One rod turns a crank's half turn into the stroke of a rack lift. The crank has a throw of 30 mm. Its axis lies 102 mm below the middle of the stroke of a pin on a swinging arm; that pin moves 60 mm, and at both ends of the stroke it stands straight above the crank's axis, with the crank at dead centre.

Both pins are 16 mm, hardened, with 12.8 mm between collar and retaining ring. Lined bushes 16 × 18 × 12 are on our stock list. With the lift raised, another rod's eye of 16 mm radius stands in the same plane, its centre 36 mm ahead of the upper pin and 88 below it.

The force is 6.3 kN at full load and 9.7 kN at the drive's limit, at mid-stroke, mostly in compression. It works indoors, with no lubrication. Yearly need: 1,500.

At both dead centres the pins are 102 apart, so that is the length between eyes. The pins leave 12.8, so 12 mm plate fits with 0.4 on each side.

I laser cut it from S355. The eyes are then drilled and reamed to 18 in a jig, because a cut edge is too rough to hold a pressed bush and the distance sets where the lift stops. Zinc plating keeps rust off.

The eyes have a radius of 16, which leaves 7 mm of steel round each bush and 7 mm to the neighbouring eye when raised. The waist is 24 wide: 9.7 kN over 24 × 12 is 34 MPa. Bush pressure is 9,700 / (16 × 12) = 51 MPa. Radii of 20 blend the waist into the eyes.

CAD program (OpenSCAD, mm):

```openscad
// Connecting rod.

$fn = 96;

shaft_z = 197;
crank_z = 95;
rod_l = shaft_z - crank_z;
link_t = 12;
link_r = 16;
bush_d = 18;

length = rod_l;
waist = 24;
waist_fillet = 20;
lead = 0.5;
eps = 0.01;

// Plain hole down from the origin, with a lead-in chamfer if one is given.
module hole(d, depth, lead = 0) {
    translate([0, 0, -depth - eps])
        cylinder(h = depth + 2 * eps, d = d);
    if (lead > 0)
        translate([0, 0, -lead])
            cylinder(h = lead + eps, r1 = d / 2, r2 = d / 2 + lead + eps);
}

module shape() {
    // Round the inner corners where the waist meets the ends.
    offset(r = -waist_fillet)
        offset(delta = waist_fillet) {
            hull()
                for (x = [0, length])
                    translate([x, 0]) circle(d = waist);
            for (x = [0, length])
                translate([x, 0]) circle(r = link_r);
        }
}

difference() {
    linear_extrude(height = link_t) shape();
    for (x = [0, length])
        translate([x, 0, link_t]) hole(bush_d, link_t, lead);
}
```
